The gas pipe in a cooking hob is open at one end and has to be closed for good.
- Pipe: mild steel, 16 mm outside, 1 mm wall, cut square.
- Gas at up to 150 mbar. No leak over the hob's life.
- Nothing may stand out beyond the pipe's outside diameter, since a clamp may be slid over the end. Up to 5 mm of extra length is free in front of it.
- The first hole in the pipe's wall begins 58 mm from the end.
- 50,000 a year, one to a hob.

Pressure is no problem here: 0.015 N/mm² on a 14 mm bore pushes with 2.3 N. Tightness is, so I braze the plug in, and the shape serves the joint.

A spigot of 13.9 mm enters the bore and leaves 0.05 mm all round, a gap that draws in the brazing metal. It is straight for 4.5 mm, which gives a joint of nearly 200 mm², and its end is tapered so that it finds the pipe. A head 2 mm thick and 16 mm wide stops it against the pipe's end and finishes flush with the outside.

The piece is a plain stepped slug without undercuts, so it is cold headed from low-carbon steel with hardly any waste, and plated together with the pipe.

CAD program (FreeCAD, mm):

```python
"""Rail plug."""

import FreeCAD as App
import Part
from FreeCAD import Vector

RAIL_D = 16
RAIL_WALL = 1

RAIL_PLUG = [
    (0, -2),
    (RAIL_D / 2, -2),
    (RAIL_D / 2, 0),
    (RAIL_D / 2 - RAIL_WALL - 0.05, 0),
    (RAIL_D / 2 - RAIL_WALL - 0.05, 4.5),
    (RAIL_D / 2 - RAIL_WALL - 0.5, 5),
    (0, 5),
]

points = [Vector(x, 0, z) for x, z in RAIL_PLUG]
profile = Part.Face(Part.makePolygon(points + points[:1]))
result = profile.revolve(Vector(0, 0, 0), Vector(0, 0, 1), 360)

Part.show(result)
```
